In a ratcheting prosthetic finger this rocker holds the finger against opening and frees it when a fingertip presses its front end. From the finger's bend centre in mm (X to the tip, Z to the back), it turns on a 2 mm pin at (18.3, 4.7) between cheeks 5.4 apart. It meets a tooth rooted at (10.5, 6.3) whose face leans 18° to the back and tip, carries 1.9 kN there, straddles a 2 mm link, and is pushed up by a 2.1 mm coil spring at X 22.6, under a back surface at Z 7. Two release props, 2.7 to 3.9 either side of the middle with heads of 0.8 radius, swing from (13.4, 4.8) to about (15.6, 5) and must then hold it 12.5° open; 60 a year are needed, for use in sweat.

The rocker works as a short strut between tooth and pin, so it is milled from 420 stainless and hardened.

Its tail face leans 22°, 4° more than the tooth, because the rocker isn't level when it holds. A face of 18° would match the tooth only while the rocker is level. To seat, the tail would sink 1.5° and the finger open 1.4°, so the faces would stand 2.9° apart and meet at the tooth's crest, 1 mm up its face. From there the load would run along a line that passes 0.1 mm above the pin's centre and tends to lift the tail out, and only friction would hold it in. With 22° the tail sinks 1.9°, right to the tooth's root, and the finger opens 1.8°, so the face lies flat on the tooth to within 0.3°. The load's line passes 0.4 to 1.4 mm below the pin's centre, which turns the tail down into the teeth. The harder the finger is loaded, the more firmly it stays in.

The tail ends in two points 2.3 mm wide, with a 2.4 mm gap for the link. The neck is 5.2 mm wide, so its bore bears 1,900 / (2 × 5.2) = 183 MPa. The bore is 2.1 mm, free on the pin.

Under each wing a ramp rises to a ridge with a land behind it. A prop's head lifts the tail along the ramp, passes the ridge and stays on the land. The button is an oval of 6.8 × 9.2 mm, domed about 1.3 mm above the finger's back so a fingertip finds it, and a blind hole beneath it seats the spring.

The part in CadQuery (millimetres):

```python
"""Lever 65."""

import math
import cadquery as cq

SEGMENTS = {65: (29.5, 18.5, 17), 70: (32, 19.5, 18.5), 75: (34.5, 21, 19.5)}
PLAY = 0.05
PIN_PLAY = 0.1
LEAD_IN = 0.3
CORNER = 0.8
ROOT_R = 12.25
PAWL_ANGLE, RISER_LEAN, PAWL_GAP = 31, 18, 0.25  # the risers lean so that the load draws the pawl in
TAIL_AT, BUTTON_AT, BUTTON_SHARE = 0.55, 0.765, 0.115
LEVER_PIN, PIVOT_AHEAD, PIVOT_Z = 2, 2.1, 4.7
HUB_R = 1.6
NECK_PLAY = 0.1
TAIL_HALF, NOSE_HALF, NECK_HALF, BUTTON_HALF, TAIL_X = 4.9, 3.5, 2.6, 4.6, 12.2
BUTTON_TOP, BUTTON_UNDER, LEVER_GROOVE_Z = 8.3, (5.5, 6.8), 6.8
PAWL_LEAN = 22  # the riser's lean, and what the lever sinks and the finger opens until the pawl is seated
LEVER_SEAT = -1.9  # degrees that sink the pawl to a tooth's root
LEVER_LIFT = {65: 12.5, 70: 10.5, 75: 8.5}  # degrees that clear the teeth after the play of pins and rails
COIL_D = 2.1
COIL_Z = (1.8, 7.2)
PROP_PIVOT = (15.2, -4.1)
PROP_HEAD = (13.4, 4.8)
PROP_NOSE_R = 0.8
PROP_SLACK = 1.5
PROP_CATCH = 10.5
SLOT_HALF = 1.1


def polar(radius, angle, about=(0, 0)):
    return (about[0] + radius * math.cos(math.radians(angle)), about[1] + radius * math.sin(math.radians(angle)))


def bearing(point, about=(0, 0)):
    return math.degrees(math.atan2(point[1] - about[1], point[0] - about[0]))


def swung(point, angle, about=(0, 0)):
    return polar(math.dist(point, about), bearing(point, about) + angle, about)


def faired(rows, count):
    """Rows at even steps, on curves that pass through the given ones without overshoot."""
    steps = [math.hypot(b[0] - a[0], max(abs(v - u) for u, v in zip(a[1:], b[1:]))) for a, b in zip(rows, rows[1:])]
    rates = [[(v - u) / h for u, v in zip(a, b)] for a, b, h in zip(rows, rows[1:], steps)]
    slopes = [rates[0], *([2 * p * q / (p + q) if p * q > 0 else 0 for p, q in zip(a, b)] for a, b in zip(rates, rates[1:])), rates[-1]]
    out = []
    for i in range(count):
        s, k = i * sum(steps) / (count - 1), 0
        while k < len(steps) - 1 and s > steps[k]:
            s, k = s - steps[k], k + 1
        t, h = s / steps[k], steps[k]
        out.append([(1 + 2 * t) * (1 - t) ** 2 * a + t * (1 - t) ** 2 * h * p + t * t * (3 - 2 * t) * b + t * t * (t - 1) * h * q
                    for a, b, p, q in zip(rows[k], rows[k + 1], slopes[k], slopes[k + 1])])
    return out


def hoop(points):
    edge = cq.Edge.makeSpline([cq.Vector(*p) for p in points], periodic=True, parameters=list(range(len(points) + 1)))
    return cq.Wire.assembleEdges([edge])


def limb(rows, count=10):
    """A smooth solid along X through rows (x, half width, z0, z1, n); n is 2 for an ellipse and 4 for a full section."""
    def section(x, half, z0, z1, n):
        ways = [polar(1, 15 * k - 90) for k in range(24)]
        reach = [(abs(c) ** n + abs(s) ** n) ** (-1 / n) for c, s in ways]
        return hoop([(x, half * c * r, (z0 + z1) / 2 + (z1 - z0) / 2 * s * r) for (c, s), r in zip(ways, reach)])
    return cq.Workplane(obj=cq.Solid.makeLoft([section(*row) for row in faired(rows, count)]))


def outline(points):
    """A closed polygon, from points listed clockwise."""
    return cq.Sketch().polygon([*points, points[0]][::-1])


def proximal_rows(size):
    a = SEGMENTS[size][0]
    return ((6, 7.9, -10, 8.3, 3.2), (12, 7.2, -8.5, 7.8, 3.2), (0.57 * a, 6.35, -7.5, 7.3, 2.8), (0.73 * a, 6.1, -7, 6.9, 2.7), (a - 3, 6.3, -6.8, 7.2, 3), (a - 0.7, 6.3, -6.8, 7.2, 3))


def lever_pivot(size):
    return (TAIL_AT * SEGMENTS[size][0] + PIVOT_AHEAD, PIVOT_Z)


def button_corner(button, reach):
    """The round corner between neck and button: its centre, its end on the button, and that end's angles on the ellipse."""
    low, high = 90, 180
    for _ in range(60):
        turn = (low + high) / 2
        c, s = polar(1, turn)
        end = (button + reach * c, BUTTON_HALF * s)
        normal = bearing((BUTTON_HALF * c, reach * s))
        centre = polar(CORNER, normal, end)
        if centre[1] > NECK_HALF + CORNER:
            low = turn
        else:
            high = turn
    return centre, end, turn, normal


def lever_plan(size, height):
    """The lever seen from the back of the finger: nose, tail, neck and button."""
    a = SEGMENTS[size][0]
    tail, button, reach = TAIL_AT * a - NECK_PLAY, BUTTON_AT * a, BUTTON_SHARE * a
    centre, end, turn, normal = button_corner(button, reach)
    middle = polar(CORNER, (normal - 270) / 2, centre)

    def rounded(edge):
        x, y = edge.Center().x, edge.Center().y
        return abs(x - tail) < 0.01 or (abs(x - TAIL_X) < 0.01 and abs(y) < TAIL_HALF - 0.1)

    return (
        cq.Workplane("XY", origin=(0, 0, 2.5))
        .moveTo(9, -NOSE_HALF)
        .lineTo(TAIL_X, -NOSE_HALF)
        .lineTo(TAIL_X, -TAIL_HALF)
        .lineTo(tail, -TAIL_HALF)
        .lineTo(tail, -NECK_HALF)
        .lineTo(centre[0], -NECK_HALF)
        .threePointArc((middle[0], -middle[1]), (end[0], -end[1]))
        .ellipseArc(reach, BUTTON_HALF, -turn, 90)
        .ellipseArc(reach, BUTTON_HALF, 90, turn)
        .threePointArc(middle, (centre[0], NECK_HALF))
        .lineTo(tail, NECK_HALF)
        .lineTo(tail, TAIL_HALF)
        .lineTo(TAIL_X, TAIL_HALF)
        .lineTo(TAIL_X, NOSE_HALF)
        .lineTo(9, NOSE_HALF)
        .close()
        .extrude(height)
        .edges("|Z")
        .filter(rounded)
        .fillet(CORNER)
    )


def make_lever(size):
    """Rocker: the button at its front, the pawl at its tail, and under each wing a ramp and a land for a prop's head."""
    a, pivot, lift = SEGMENTS[size][0], lever_pivot(size), LEVER_LIFT[size]
    button, reach = BUTTON_AT * a, BUTTON_SHARE * a
    pawl = polar(PAWL_GAP, -RISER_LEAN, polar(ROOT_R, PAWL_ANGLE))
    slack, catch = swung(swung(PROP_HEAD, -PROP_SLACK, PROP_PIVOT), LEVER_SEAT, pivot), swung(PROP_HEAD, -PROP_CATCH, PROP_PIVOT)
    crown = polar(PROP_NOSE_R, bearing(catch, PROP_PIVOT), catch)
    ridge, land = (swung(polar(run, bearing(catch, PROP_PIVOT) - 90, crown), lift, pivot) for run in (0, PROP_NOSE_R + LEAD_IN))
    ramp = polar(PROP_NOSE_R, bearing(ridge, slack) + math.degrees(math.acos(PROP_NOSE_R / math.dist(ridge, slack))), slack)
    under = [(pivot[0] + HUB_R, BUTTON_UNDER[0]), (button + reach + 0.5, BUTTON_UNDER[1]), (a, 2)]
    dome = ((button - reach - 1.5, 5.8, -2, 6.5, 2.4), (button - reach + 0.8, 6, -2, BUTTON_TOP - 0.5, 2.4), (button, 6, -2, BUTTON_TOP, 2.4), (button + reach + 0.5, 6, -2, BUTTON_TOP - 0.6, 2.4))

    lever = limb(proximal_rows(size)).union(limb(dome)).intersect(lever_plan(size, 7))

    profile = (
        outline([polar(4, 90 - PAWL_LEAN, pawl), pawl, ramp, ridge, polar(HUB_R, 245, pivot), (pivot[0] + HUB_R, PIVOT_Z), *under, (8, 2), (8, 10)])
        .vertices(cq.selectors.NearestToPointSelector((*ramp, 0)) + cq.selectors.NearestToPointSelector((*under[0], 0)))
        .fillet(CORNER)
        .reset()
        .push([pivot])
        .circle(HUB_R, mode="s")
        .reset()
    )
    lever = lever.cut(cq.Workplane("XZ", origin=(0, 10, 0)).placeSketch(profile).extrude(20))

    # a head that has passed the ridge is held past dead centre
    wing = (
        cq.Workplane("XZ", origin=(0, -NECK_HALF - PLAY, 0))
        .polyline([ridge, land, *under, (ridge[0], 2)])
        .close()
        .extrude(3)
    )
    lever = lever.cut(wing).cut(wing.mirror("XZ"))

    # the first link passes between the pawl's two points
    width = 2 * SLOT_HALF + 0.2
    groove = cq.Workplane("XY", origin=(10.5, 0, LEVER_GROOVE_Z)).slot2D(5 + width, width).extrude(-4)
    coil = cq.Workplane("XY", origin=(button, 0, COIL_Z[1])).circle(COIL_D / 2 + 0.2).extrude(-4)
    pin = cq.Workplane("XZ", origin=(0, 10, 0)).moveTo(*pivot).circle((LEVER_PIN + PIN_PLAY) / 2).extrude(20)
    return lever.cut(groove).cut(coil).cut(pin)


result = make_lever(65)
```
